- Joins a slanting landing leg to the underside of a drone's frame, at the rear left and front right corners.
- Datum: one M5 thread in the flat underside; x outward, y toward the aircraft's near end, z down.
- Further M5 threads at (14, 28) and (-21.5, 59) mm.
- Leg: tube 25.4 mm across, 1.6 mm wall. Its axis passes (-34.1, -5.3) at z 8 and (-27.1, 8.1) at z 44, so it leans 22.7 degrees. The tube ends at z 8, cut square.
- A level M5 bolt crosses the leg's axis at z 26.
- At the front right corner, a whip antenna with an M6 stud, 6 mm long, screws in from below at (2, 17).
- Load from a hard landing: 960 N upward and 102 N m at the mouth.
- Mud, wet grass.
- 600 a year, two an aircraft.

The leg leans in two directions at once, while the frame offers a flat face. The socket takes up that compound angle, so that frame and tube both stay simple.

It is milled from 6061-T6. At 600 a year a casting would still need the slanting bore machined, and that bore is most of the work.

The cup is 35 mm wide and reaches 44 mm below the frame, which grips the tube over about 39 mm of its length. The bore is 25.5 mm, a close slip fit. It is blind: the tube's end lands on its floor, so landing loads go into solid metal and not into the cross bolt. The 5.2 mm bolt hole only keeps the leg from dropping out or turning.

A flange 6 mm thick spreads from the cup to the three screws. It also has the M6 thread for the antenna, as deep as the stud is long.

The part in CadQuery (millimetres):

```python
"""Leg socket A."""

from math import asin, atan2, cos, degrees, hypot, radians, sin
import cadquery as cq

ARM_Z = 510
CLEAR = {3: 3.4, 4: 4.5, 5: 5.5, 6: 6.6, 8: 8.4}
ROOT_H = 68
FRAME_UNDER = ARM_Z - ROOT_H / 2
ROOT_TAPS = [(192, 181), (206, 209), (170.5, 240)]
ANTENNA_AT = (194, 198)
SKID_X = 245
SKID_Z = 20
LEG_LEAN = 11
LEG_SPLAY = 20
LEG_D = 25.4
LEG_BEND = 58
JOINER_Y = 210
COLLAR_L = 22
BEND_Y = 259
LEG_TOP_Z = 468
LEG_BOLT_Z = 450
LEG_CUP_Z = 432
LEG_CUP_W = 35
LEG_FLANGE = 6
LEG_RUN = BEND_Y - JOINER_Y - COLLAR_L / 2
UP = (0, 0, 1)


def polar(r, angle):
    return r * cos(radians(angle)), r * sin(radians(angle))


def drill(point, out, d, depth):
    """A drill's cut from a hole's mouth; out points out of the work."""
    return cq.Workplane(cq.Plane(origin=point, normal=out)).circle(d / 2).extrude(-depth)


def belt(circles):
    """The outline of a belt round circles (x, y, r), listed anticlockwise."""
    sides = [
        degrees(atan2(v - y, u - x)) - 90 + degrees(asin((r - s) / hypot(u - x, v - y)))
        for (x, y, r), (u, v, s) in zip(circles, [*circles[1:], circles[0]])
    ]

    def rim(k, angle):
        x, y, r = circles[k]
        dx, dy = polar(r, angle)
        return x + dx, y + dy

    line = cq.Workplane("XY", origin=(0, 0, FRAME_UNDER)).moveTo(*rim(0, sides[-1]))
    for k, side in enumerate(sides):
        before = sides[k - 1]
        middle = before + (side - before) % 360 / 2
        line = line.threePointArc(rim(k, middle), rim(k, side))
        line = line.lineTo(*rim((k + 1) % len(circles), side))
    return line.close()


# At the leg's lower end: x along the skid, y up in the plane of the legs.
LEG = cq.Plane(
    origin=(SKID_X, JOINER_Y + COLLAR_L / 2, SKID_Z),
    xDir=(0, 1, 0),
    normal=(cos(radians(LEG_LEAN)), 0, sin(radians(LEG_LEAN))),
)
LEG_KNEE = cq.Vector(LEG_RUN, LEG_BEND) + cq.Vector(*polar(LEG_BEND, LEG_SPLAY))
LEG_WAY = cq.Vector(*polar(1, 90 + LEG_SPLAY))
LEG_AXIS = (LEG.toWorldCoords(LEG_WAY) - LEG.origin).normalized()


def leg_length(z):
    """From the end of the bend up to that height."""
    return ((z - SKID_Z) / cos(radians(LEG_LEAN)) - LEG_KNEE.y) / LEG_WAY.y


def on_leg(z):
    return LEG.toWorldCoords(LEG_KNEE + LEG_WAY * leg_length(z))


LEG_BOLT_HOLE = 5.2
LEG_SOCKET = LEG_D + 0.1


def make_leg_socket_a():
    """As it sits under the frame's rear left corner, in the aircraft's coordinates: z points up, and the brief's datum is at (192, 181, 476)."""
    top, low = ((p.x, p.y) for p in (on_leg(LEG_TOP_Z), on_leg(LEG_CUP_Z)))
    flange = belt([(*top, LEG_CUP_W / 2 + 1), *((x, y, 7) for x, y in ROOT_TAPS)]).extrude(-LEG_FLANGE)
    cup = belt([(*top, LEG_CUP_W / 2), (*low, LEG_CUP_W / 2)]).extrude(LEG_CUP_Z - FRAME_UNDER)

    side = cq.Vector(UP).cross(LEG_AXIS).normalized()
    bolt = on_leg(LEG_BOLT_Z) + side * (LEG_CUP_W / 2)
    socket = (
        flange.union(cup)
        .cut(drill(on_leg(LEG_TOP_Z), LEG_AXIS, LEG_SOCKET, 60))
        .cut(drill(bolt, side, LEG_BOLT_HOLE, LEG_CUP_W))
    )
    for x, y in ROOT_TAPS:
        socket = socket.cut(drill((x, y, FRAME_UNDER), UP, CLEAR[5], LEG_FLANGE))
    return socket.cut(drill((*ANTENNA_AT, FRAME_UNDER), UP, 6, LEG_FLANGE))


result = make_leg_socket_a()
```
